- Closes the rear opening of a robot's base and carries its two cable sockets. Datum: the plate's middle; u to the right seen from outside, v up.
- Base: opening 108 wide and 102 high, middle at v -3. Eight M5 threads at u 0 and ±62, v ±59, and at u ±62, v 0. A rubber gasket lies between.
- Sockets: middles at u ±28, v 6. Each body is 34 by 81 mm, its flange 43 by 113, with four M4 screws at ±16 and ±51.5 from its middle.
- Inside: a shelf on two M4 at u ±28, v -41, and a cable bracket on two M4 at u 5, v -7 and 9.
- The base's face is 144 mm wide.
- Coolant mist outside, IP54; plugs are pulled by hand.
- 300 a year.

This plate must stay flat on rubber between its screws and hold twelve small screws of its own. Steel S235, 5 mm thick, does both: an M4 gets seven turns of thread straight in the plate, so no nuts have to be held inside the base.

The outline is 138 by 132 mm. That leaves a rim of 15 mm beside the opening for the gasket. The screws at corners and side middles stand at most 62 mm apart, which keeps the plate from bowing off the rubber.

The socket cut-outs are 35 by 82 mm, half a millimetre clear of each body on every side and well covered by the flanges. Between them a strip 21 mm wide remains, and the cable bracket's threads lie in it. The flanges leave the middle 13 mm of this strip bare, so these two threads are open to the coolant mist, which would creep in along dry screws, against IP54. Blind holes would leave too few turns in 5 mm, so the threads go through and both screws are set in thread sealant, afresh each time they have been out.

Everything is flat, so a laser cuts the outline, windows and clearance holes, and the M4 holes are then drilled and tapped.

The model, in FreeCAD:

```python
"""Connector plate."""

import FreeCAD as App
import Part
from FreeCAD import Vector

CLEARANCE = {3: 3.4, 4: 4.5, 5: 5.5, 6: 6.6, 8: 9, 10: 11, 12: 13.5}


def grid(xs, ys):
    return [(x, y) for x in xs for y in ys]


PLATE_THICK = 5
PLATE_SIZE = (138, 132)
PLATE_Z = 74
SOCKET_Y, SOCKET_Z, SOCKET_CUT = 28, 80, (35, 82)  # size 16 B heavy connectors
SHELF_Z = 23
PLATE_HOLES = grid((-62, 0, 62), (-59, 59)) + grid((-62, 62), [0])
SOCKET_POINTS = [(y + dy, SOCKET_Z - PLATE_Z + dz) for y in (-SOCKET_Y, SOCKET_Y) for dy, dz in grid((-16, 16), (-51.5, 51.5))]
SHELF_POINTS = grid((-SOCKET_Y, SOCKET_Y), [SHELF_Z + 10 - PLATE_Z])
HARNESS_Y = 4.5
HARNESS_Z = 75
HARNESS_SCREWS = grid((-8, 8), [9.5])
HARNESS_POINTS = [(z - HARNESS_Y, HARNESS_Z + y - PLATE_Z) for y, z in HARNESS_SCREWS]  # no flange covers these, so their screws are set in thread sealant


def rounded_block(width, height, r, x=0, y=0):
    """A block as thick as the plate, centred on (x, y), with rounded upright edges."""
    block = Part.makeBox(width, height, PLATE_THICK, Vector(x - width / 2, y - height / 2, 0))
    return block.makeFillet(r, [e for e in block.Edges if e.BoundBox.ZLength > PLATE_THICK / 2])


def drill(points, d):
    """Drills through the plate."""
    return [Part.makeCylinder(d / 2, PLATE_THICK + 2, Vector(x, y, -1)) for x, y in points]


PLATE_TAPPED = SOCKET_POINTS + SHELF_POINTS + HARNESS_POINTS

plate = rounded_block(*PLATE_SIZE, 5)
sockets = [rounded_block(*SOCKET_CUT, 2, y, SOCKET_Z - PLATE_Z) for y in (-SOCKET_Y, SOCKET_Y)]
plate = plate.cut(sockets + drill(PLATE_HOLES, CLEARANCE[5]) + drill(PLATE_TAPPED, 4))

result = plate.removeSplitter()
Part.show(result)
```
